- Closes a robotic mower's sealed housing (IP54) and carries its floating outer shell.
- Datum: x from rear axle to tail, y right, z from ground.
- Tub: rim z 148, x −372 to 108, y ±122, corners 30; 3.8 cord in a groove outside it, fifteen screw bosses beyond.
- Rubber posts, M4 studs: seats (−272, ±148, 151) and (84, ±139, 195); 15 N sideways each.
- Shell's magnet tube, 18 across at (−351, 0), ends at z 164: stop it after 5 mm to the rear and to either side.
- Rear bumper's shelf, z 159 to 162, near (116, ±148), faced 18° outward: stop it after 5 mm forward.
- Height knob: shaft 15 at (−82, 0), O-ring 15 × 2, turns ±155°.
- Cutter unit rises to z 189, radius 39 about (−160, 0).
- Keypad board 100 × 92 below, centre (6, 0); keys at x 5, y ±11 and ±33; display 20 × 52 at x −22.
- Stop-button screws descend to z 206 at (44.5, ±38).
- Vent membrane, 16 across, glued on over a hole of 8 at (88, −62), above the buzzer.
- 20,000 a year.

This is a moulding in ABS with 3 mm walls: a flat flange for the seal, a low dome at z 162, and a hump of 289 × 124 that rises to 205. The hump gives the cutter unit its height and brings the keys up to the hand, while staying 1 mm under the stop button's screws.

A spigot reaches 4 mm into the tub and locates the cover. The front posts stand on ribbed ears of the flange, the rear ones on hollow towers. At a tower's foot, 15 N × 54 mm on 400 mm³ gives 2 MPa.

An open-fronted wall round the magnet tube leaves it 5 mm. Hollow noses on the rear towers, turned 18°, meet the bumper's shelf squarely.

Round the knob there is a collar with the O-ring's seat, a rib that stops the pointer at both ends, and a tick for every 5 mm of cutting height. Key holes of 14 and a recessed window are closed by a foil and lens on top.

CAD program (build123d, mm):

```python
"""Cover."""

import math
from build123d import *

def oblong(x0, x1, y0, y1, r):
    """Outlines are lists of corners (x, y, radius)."""
    return [(x0, y0, r), (x1, y0, r), (x1, y1, r), (x0, y1, r)]


WALL = 3
ROUND = WALL / 2  # radius of the inside corners between walls
UP = Vector(0, 0, 1)
SIDES = (-1, 1)
CLEAR = 4.0
SMALL_PILOT = 2.3
SMALL_BOSS = 6.6
POSTS = [(-272, 148, 151), (84, 139, 195)]
BUMP_MAGNET, BUMP_AT, BUMP_TRAVEL = (15, 5), (-351, 0, 164), 5  # a three-axis sensor under the magnet reads 1 mT for each mm along or across
TAIL_STOP_TURN, TAIL_STOP_L, TAIL_STOP_W, TAIL_STOP_Z = 18, 29, 13, 166  # a nose on each rear post's tower ends that travel in a bump from behind
GLUE = 0.2  # a magnet's pocket is so much wider
TUB = oblong(-372, 108, -122, 122, 30)
TUB_RIM = 148
FLANGE_W = 6.5
COVER_SCREWS = [*((x, y) for x in (-320, -225, -135, -48, 48) for y in (-131.5, 131.5)), (-381.5, -60), (-381.5, 60), *((117.5, y) for y in (-75, 0, 75))]
COVER_Z, HUMP, HUMP_Z = 162, oblong(-217, 72, -62, 62, 36), 205
VENT = (88, -62)
VENT_HOLE = 8
KEY_Z = 193.65
KEY_POSTS = [(-37, -39), (-37, 39), (24, -39), (24, 39)]
KEYS = [(5, y) for y in (-33, -11, 11, 33)]
DISPLAY = oblong(-32, -12, -26, 26, 1)
LENS = oblong(-34.5, -9.5, -28.5, 28.5, 2)
BOARD_T = 1.6
LENS_T = 1
KEY_HOLE = 14
CUTTER = (-160, 0)
CUT_Z = 40
CUT_RANGE = (20, 60)
LEAD = 60
MODULE = 2
RING_TEETH = 44
KNOB_TEETH = 34
KNOB = (CUTTER[0] + MODULE * (RING_TEETH + KNOB_TEETH) / 2, 0)
KNOB_R = 28
POINTER_R = 32.6
KNOB_TURN = (CUT_RANGE[1] - CUT_Z) / LEAD * 360 * RING_TEETH / KNOB_TEETH  # each way from the middle


def tan(degrees):
    return math.tan(math.radians(degrees))


def both(*points):
    """The points and their mirror images on the other side of the mower."""
    return [(p[0], s * p[1], *p[2:]) for p in points for s in SIDES]


def pin(at, d, z0, z1, draft=0.0):
    """A round along z, d across at z0, that grows by its draft toward z1."""
    plane = Plane((at[0], at[1], z0), z_dir=(0, 0, math.copysign(1, z1 - z0)))
    h = abs(z1 - z0)
    return Solid.make_cone(d / 2, d / 2 + h * tan(draft), h, plane) if draft else Solid.make_cylinder(d / 2, h, plane)


def brick(x0, x1, y0, y1, z0, z1):
    (x0, x1), (y0, y1), (z0, z1) = sorted((x0, x1)), sorted((y0, y1)), sorted((z0, z1))
    return Solid.make_box(x1 - x0, y1 - y0, z1 - z0, Plane((x0, y0, z0)))


def contour(corners, inset=0.0):
    """A closed wire in XY through corners (x, y, radius), drawn in by inset."""
    points = [Vector(c[0], c[1]) for c in corners]
    sense = math.copysign(1, sum(a.cross(b).Z for a, b in zip(points, points[1:] + points[:1])))
    runs = []
    for k, p in enumerate(points):
        a, b = (p - points[k - 1]).normalized(), (points[(k + 1) % len(points)] - p).normalized()
        na, nb, turn = UP.cross(a) * sense, UP.cross(b) * sense, math.copysign(1, a.cross(b).Z * sense)
        p = p + (na + nb) * (inset / (1 + na.dot(nb)))
        r = max(corners[k][2] - inset * turn, 0.3) if len(corners[k]) > 2 and corners[k][2] else 0
        half = math.radians(a.get_angle(b)) / 2
        runs.append((p - a * r * math.tan(half), p + (b - a).normalized() * r * (1 / math.cos(half) - 1), p + b * r * math.tan(half)) if r else (p,))
    edges = []
    for run, after in zip(runs, runs[1:] + runs[:1]):
        if len(run) > 1:
            edges.append(Edge.make_three_point_arc(*run))
        edges.append(Edge.make_line(run[-1], after[0]))
    return Wire(edges)


def prism(corners, z0, z1, inset=0.0, draft=0.0):
    """The outline from z0 to z1, drawn in by inset at z0; it narrows by its draft toward z1."""
    start = contour(corners, inset).translate((0, 0, z0))
    if not draft:
        return Solid.extrude(Face(start), (0, 0, z1 - z0))
    return Solid.make_loft([start, contour(corners, inset + abs(z1 - z0) * tan(draft)).translate((0, 0, z1))], ruled=True)


def across(corners, y0, y1):
    """A side outline (x, z, radius) from y0 to y1."""
    return Solid.extrude(Face(Plane.XZ.offset(-y0) * contour(corners)), (0, y1 - y0, 0))


def turned(profile, at=(0, 0)):
    """A section (r, z, radius) turned about an upright axis."""
    return Solid.revolve(Face(Plane.XZ * contour(profile)), 360, Axis.Z).translate((at[0], at[1], 0))


def gusset(a, b, z0, za, zb):
    """A drafted rib on the level z0, up to za at the point a and to zb at b."""
    length = math.dist(a, b)
    rib = prism(oblong(0, length, -1.1, 1.1, 0), z0, max(za, zb), 0, 0.6) & across([(-1, z0 - 1), (length + 1, z0 - 1), (length + 1, zb), (-1, za)], -2, 2)
    return Pos(*a) * Rot(0, 0, math.degrees(math.atan2(b[1] - a[1], b[0] - a[0]))) * rib


def inner_edges(shape, *levels):
    """The edges round all that stands on the level faces at these heights, or is sunk into them."""
    return [e for face in shape.faces().filter_by(Plane.XY) if any(abs(face.center().Z - z) < 0.01 for z in levels) for wire in face.inner_wires() for e in wire.edges()]


def cut(*shapes):
    add(list(shapes), mode=Mode.SUBTRACT)


def cover_form(depth):
    """The cover's dome and hump as a solid block, drawn in by depth from their outside."""
    d = depth
    with BuildPart() as form:
        add(prism(TUB, TUB_RIM - 4 - d, COVER_Z - d, WALL + 0.4 + d, 2))
        fillet(form.faces().sort_by(Axis.Z)[-1].edges(), ROUND + WALL - d)
        add(prism(HUMP, COVER_Z - 5, HUMP_Z - d, d, 2))
        fillet(form.faces().sort_by(Axis.Z)[-1].edges(), ROUND + WALL - d)
        fillet(inner_edges(form, COVER_Z - d), ROUND + d)
    return form.part


def post_towers(depth):
    return [pin(p, 18.5 - 2 * depth, TUB_RIM + 1 - depth, p[2] - depth, -1) for p in both(POSTS[1])]


def bump_stop():
    """A wall, open to the front, that ends the shell's travel at the tube of its magnet."""
    r, top = (BUMP_MAGNET[0] + GLUE) / 2 + 1.4 + BUMP_TRAVEL, BUMP_AT[2] + 5
    wall = turned([(r - 0.1, COVER_Z - 1), (r + 2.4, COVER_Z - 1), (r + 2.2, top), (r + 0.1, top)])
    return Pos(*BUMP_AT[:2]) * (wall & prism(oblong(-6, 30, -30, 30, 0), COVER_Z - 1, top, 0, 2))


def tail_stops(depth):
    """Hollow noses on the towers, square to the rear bumper's shelf. It lands on them before its ends or the shell's wheel arches reach the drive wheels' tyres."""
    nose = prism(oblong(0, TAIL_STOP_L, -TAIL_STOP_W / 2, TAIL_STOP_W / 2, 3), TUB_RIM - depth, TAIL_STOP_Z - depth, depth, 1)
    return [Pos(x, y) * Rot(0, 0, math.copysign(TAIL_STOP_TURN, y)) * nose for x, y, _ in both(POSTS[1])]


top, (front, rear) = TUB_RIM + WALL, POSTS
slack = (360 - 2 * KNOB_TURN) / 2 - 7  # half the angle of the knob's stop; its pointer takes 14 degrees
with BuildPart() as cover:
    add([cover_form(0), prism(TUB, TUB_RIM, top, -FLANGE_W), *(pin(p, 11, TUB_RIM, top) for p in COVER_SCREWS)])
    fillet(inner_edges(cover, TUB_RIM, top), ROUND)
    add([prism([(p[0] - 22, s * 124), (p[0] + 22, s * 124), (p[0] + 8, s * (p[1] + 9), 7), (p[0] - 8, s * (p[1] + 9), 7)], TUB_RIM, top) for p in POSTS[:1] for s in SIDES])
    add([prism([(p[0] - 24, s * 121), (p[0] + 12, s * 112), (p[0] + 12, s * (p[1] + 10.5), 9), (p[0] - 10, s * (p[1] + 10.5), 9)], TUB_RIM, top) for p in POSTS[1:] for s in SIDES])
    add([gusset((front[0] + t * 14, s * 116), (front[0] + t * 9.3, s * (front[1] + 1)), top - 1, COVER_Z - 1.5, top + 1) for s in SIDES for t in SIDES])
    add([gusset((rear[0], s * rear[1]), (x, s * 113), top - 1, rear[2] - 8, COVER_Z - 1.5) for s in SIDES for x in (rear[0], rear[0] - 24)])
    add([*post_towers(0), *tail_stops(0), bump_stop(), pin(KNOB, 22.5, HUMP_Z - 1, HUMP_Z + 4, -1)])
    cut(cover_form(WALL), *post_towers(2.2), *tail_stops(2.2))
    cut(*(pin(p, CLEAR, TUB_RIM, top) for p in COVER_SCREWS), *(pin(p, 4.5, p[2] - 4, p[2]) for p in both(front, rear)))
    cut(pin(KNOB, 15.4, HUMP_Z - 4, HUMP_Z + 5), pin(KNOB, 18.2, HUMP_Z + 1.2, HUMP_Z + 5))
    cut(pin(VENT, VENT_HOLE, COVER_Z - 4, COVER_Z))
    # keypad: window, holes for the keys and bosses for the board
    cut(prism(DISPLAY, HUMP_Z - 4, HUMP_Z), prism(LENS, HUMP_Z - LENS_T, HUMP_Z, -0.15), *(pin(p, KEY_HOLE, HUMP_Z - 4, HUMP_Z) for p in KEYS))
    add([pin(p, SMALL_BOSS, KEY_Z + BOARD_T, HUMP_Z - 2, 0.7) for p in KEY_POSTS])
    cut(*(pin(p, SMALL_PILOT, KEY_Z + BOARD_T, HUMP_Z - 1.2) for p in KEY_POSTS))
    # the knob's stop, and a tick for every 5 mm of height
    add(Pos(*KNOB) * Rot(0, 0, -slack) * Solid.revolve(Face(Plane.XZ * contour(oblong(KNOB_R + 1.2, POINTER_R, HUMP_Z - 1, HUMP_Z + 3, 0))), 2 * slack, Axis.Z))
    cut(*(Pos(*KNOB) * Rot(0, 0, 180 + KNOB_TURN * k / 4) * brick(POINTER_R + 1, POINTER_R + (7 if k % 2 == 0 else 4), -0.6, 0.6, HUMP_Z - 0.4, HUMP_Z) for k in range(-4, 5)))

result = cover.part
```
